A blue light wraps round the front left corner of our vehicle. The opening is in a black cover; please design the lens that closes it from behind.

Datum: floor, vehicle's centre, x outward. The cover is 3 mm thick. At height 25 its outer face is 712 × 904 mm with 200 mm corners, and it leans in by 4°. Seen from the front, the opening's corners (x, height) are (132, 68), (331, 68), (322, 179) and (255, 152), rounded with radii of 6, 12, 18 and 150 mm in that order. Leave 0.2 mm for adhesive.

An LED board stands behind it. About the corner's upright axis, at x = 156 and 252 mm ahead of the centre, keep everything outside a radius of 178 mm between heights 97 and 143.

It sees knocks from passing feet, but no load, and indoor light only. We build 200 vehicles a year.

The lens must lie against the inside of a cover that is curved and leaning, so it is formed to that surface, 0.2 mm inside it. I take 3 mm acrylic in transparent blue: it colours the light right through, and vacuum forming over a simple block suits 200 a year. The lean frees it from the tool.

The edges are hidden behind the cover, so straight saw cuts are enough, and the lens needn't copy the opening's slanted outline. It runs from height 60 to 181 and from x = 130 round the corner to 328 mm ahead of the vehicle's centre. Along the opening's long lower edge that gives 8 mm of lap for the adhesive. The sharp inner and upper corners would leave only 2 mm, but their rounding draws the opening back to x = 145 and height 171, so the lap there is 15 and 10 mm.

At the LED board's height the inner face is at least 185 mm from the corner's axis, so it stays 7 mm outside the limit.

The part in build123d (millimetres):

```python
"""Left lens."""

import functools
import math
from build123d import *

def tan(degrees):
    return math.tan(math.radians(degrees))


WIDTH, LENGTH, CORNER = 712, 904, 200  # foot of the black skirt
CLEARANCE, LEAN, WALL, BOND = 25, 4, 3, 0.2
SEAM = 1
HOOD_TOP = 287
HOOD_EDGE = 255
SKIRT_TOP = HOOD_EDGE - SEAM
LENS, LENS_END = (130, 60, 181), 328  # inner end, lower and upper edge of a lens


@functools.cache
def skin(out, bottom, top, shoulder=0):
    """The body's shape as a solid, `out` beyond the skirt's outer face."""
    grow = out - (bottom - CLEARANCE) * tan(LEAN)
    with BuildPart() as body:
        with BuildSketch(Plane.XY.offset(bottom)):
            RectangleRounded(WIDTH + 2 * grow, LENGTH + 2 * grow, CORNER + grow)
        extrude(amount=top - bottom, taper=LEAN)
        if shoulder:
            fillet(body.edges().group_by(Axis.Z)[-1], shoulder)
    return body.part


with BuildPart() as lens:
    add(skin(-WALL - BOND, CLEARANCE, SKIRT_TOP))
    add(skin(-2 * WALL - BOND, 0, HOOD_TOP), mode=Mode.SUBTRACT)
    with BuildSketch(Plane.XZ.offset(LENS_END)):
        with Locations(LENS[:2]):
            Rectangle(WIDTH / 2, LENS[2] - LENS[1], align=Align.MIN)
    extrude(amount=CORNER, mode=Mode.INTERSECT)

result = lens.part
```
